Each trapdoor on a mast's ladder and work platform turns on two fixed lugs. This is the lug; one design serves all five doors.

- It stands on a flat steel seat. The hinge axis is level, 20 mm above that seat.
- The narrowest seat is a flange that ends 14 mm ahead of the hinge line and 26 mm behind it.
- The pivot is a shoulder screw: shoulder 10 mm in diameter and 10 mm long, which must stand square on the lug's face. Its M8 end is 13 mm long, with full thread from 2.8 mm on, and takes a nut 8 mm high.
- The door's strap runs on the shoulder, its middle 5 mm from the lug's face.
- A door weighs up to 13 kg and may hang on one lug while it is lifted askew. Shut, it rests on its frame, so no standing load reaches the lug.
- Outdoors, all year.
- Quantity: 600 a year.

A small upright plate is enough here, because the lug only carries a door of 13 kg. It is laser-cut from S355, drilled, tumbled, and galvanised with the frame it is welded to.

The screw sets the thickness. Under 2.8 mm the nut would jam on the end of the thread; over 5 mm it would not be filled. At 4 mm the nut is full and 1 mm of thread shows.

The hole is 8.4 mm, which leaves the 10 mm shoulder a ring 0.8 mm wide to stand on. A looser hole would eat into that ring.

The foot is 26 mm wide, so it ends 13 mm ahead of the hinge line, just inside the narrowest seat. The lug is 33 mm high, with the hole 20 mm up and its upper corners rounded to 4 mm.

With the whole door on one lug, 128 N x 7 mm over 47 mm³ gives 19 MPa beside the hole.

The model, in FreeCAD:

```python
"""Hinge lug, drawn lying flat: x runs up from the seat, z along the hinge axis."""

import FreeCAD as App
import Part
from FreeCAD import Vector

CLOSE_M8 = 8.4
TRAP_AXIS = 20
HINGE_LUG_W, HINGE_LUG_T = 26, 4
reach = TRAP_AXIS + HINGE_LUG_W / 2
height = HINGE_LUG_W
thickness = HINGE_LUG_T
hole = CLOSE_M8

lug = Part.makeBox(reach, height, thickness, Vector(0, -height / 2, 0))
corners = [
    e for e in lug.Edges
    if abs(e.CenterOfMass.x - reach) < 0.01
    and abs(e.CenterOfMass.z - thickness / 2) < 0.01
]
lug = lug.makeFillet(thickness, corners)
lug = lug.cut(Part.makeCylinder(hole / 2, thickness + 2, Vector(reach - height / 2, 0, -1)))

result = lug
Part.show(result)
```
